Two steel side plates make up the body of a hand tool. At two places a small tension spring must be hooked to that body, between the plates, and the same piece is used at both.

- Plates: 2.5 mm thick, inner faces 6.2 mm apart, to be held at that distance.
- Holes: Ø2.4 mm, in line, with a 90° countersink that opens to Ø4.2 mm on each outer face.
- Springs: hooks of 0.8 mm wire at one place and 0.4 mm at the other, sized for a Ø3.2 mm post; the pull is about 20 N at most.
- A plastic grip with a rib that presses on the plate is pushed along the outer faces, over one of the two places. Nothing may stand proud there.
- The joint is permanent and made at the bench, with the springs already between the plates.
- 12,000 a year.

A shouldered rivet holds the plates apart and carries the spring in one piece. The shoulder is Ø3.2 mm and 6.2 mm long, so its ends bear on both inner faces. A 20 N pull at mid-length gives 20 x 6.2 / 4 = 31 Nmm, or about 10 MPa, so strength doesn't govern. The steel can be soft C10C, which is cold headed and then upset at the bench without cracking.

The Ø2.4 mm ends spread to Ø3.4 mm in the countersinks and finish 0.4 mm below the plate's face. The grip's rib then slides over them and presses on the flat plate instead of on an uneven rivet end.

The part in FreeCAD (millimetres):

```python
"""Anchor rivet."""

import FreeCAD as App
import Part
from FreeCAD import Vector

T = 2.5
FRAME_Z = 3.1
ANCHOR = dict(shoulder=3.2, end=2.4, head=3.4, below=0.4)


def revolved(profile):
    points = [Vector(r, 0, z) for r, z in profile]
    face = Part.Face(Part.makePolygon(points + points[:1]))
    return face.revolve(Vector(0, 0, 0), Vector(0, 0, 1), 360)


def rivet_half(inner, shoulder, end, head, below):
    """As set: its shoulder bears on a plate, and its end fills the countersink."""
    top = inner + T - below
    return [
        (shoulder / 2, inner),
        (end / 2, inner),
        (end / 2, top - (head - end) / 2),
        (head / 2, top),
        (0, top),
    ]


def two_ended(half):
    return [(r, -z) for r, z in half[::-1]] + half


result = revolved(two_ended(rivet_half(FRAME_Z, **ANCHOR)))
Part.show(result)
```
